On top of a small quadcopter, a 0.9 kg battery is strapped down to a flat plate, and this part stops it from sliding when manoeuvres push it with up to 18 N. The plate offers a flat band 29.6 mm wide; along it, the room ends at four M3 screw heads, 5.7 mm across and 1.65 mm high, centred at (±10, ±35.5) mm from the middle of the band. The battery's shrink-wrapped underside must not rest on those heads. Expect sun, dust and grass; yearly need is 1,000.

Sliding calls for rubber, and outdoor use calls for one that resists sunlight and ozone, so I choose EPDM, pressed in a two-plate mould.

The pad is 2 mm thick. That puts its top 0.35 mm above the 1.65 mm screw heads, so the battery rests on rubber and not on steel. At 64.5 mm long it stops 0.4 mm short of the heads at each end, and at 26.5 mm wide it stays about 1.5 mm inside the plate's edges.

The upper face has two sets of V grooves crossing at 90 degrees, 2 mm apart and 0.4 mm deep. They leave small diamonds that bite into the wrap and give dust somewhere to go. The groove flanks slope at 45 degrees, so the pad peels out of the mould easily. Under the grooves 1.6 mm of rubber remains. The underside is plain, for adhesive.

The part in CadQuery (millimetres):

```python
"""Battery pad."""

import math
import cadquery as cq

SIDES = (1, -1)
PAD_T = 2
PAD_SIZE, PAD_R = (26.5, 64.5), 1.5
GRIP_PITCH, GRIP_DEPTH, GRIP_GROOVES = 2, 0.4, 31  # two sets of grooves cross to its diamond grip

reach = sum(PAD_SIZE) / math.sqrt(2)
pad = (
    cq.Workplane("XY")
    .rect(*PAD_SIZE)
    .extrude(PAD_T)
    .edges("|Z")
    .fillet(PAD_R)
)
grooves = (
    cq.Workplane("XZ", origin=(0, reach / 2, PAD_T))
    .rarray(GRIP_PITCH, 1, GRIP_GROOVES, 1)
    .polygon(4, 2 * GRIP_DEPTH)
    .extrude(reach)
)
for way in SIDES:
    pad = pad.cut(grooves.rotate((0, 0, 0), (0, 0, 1), 45 * way))

result = pad
```
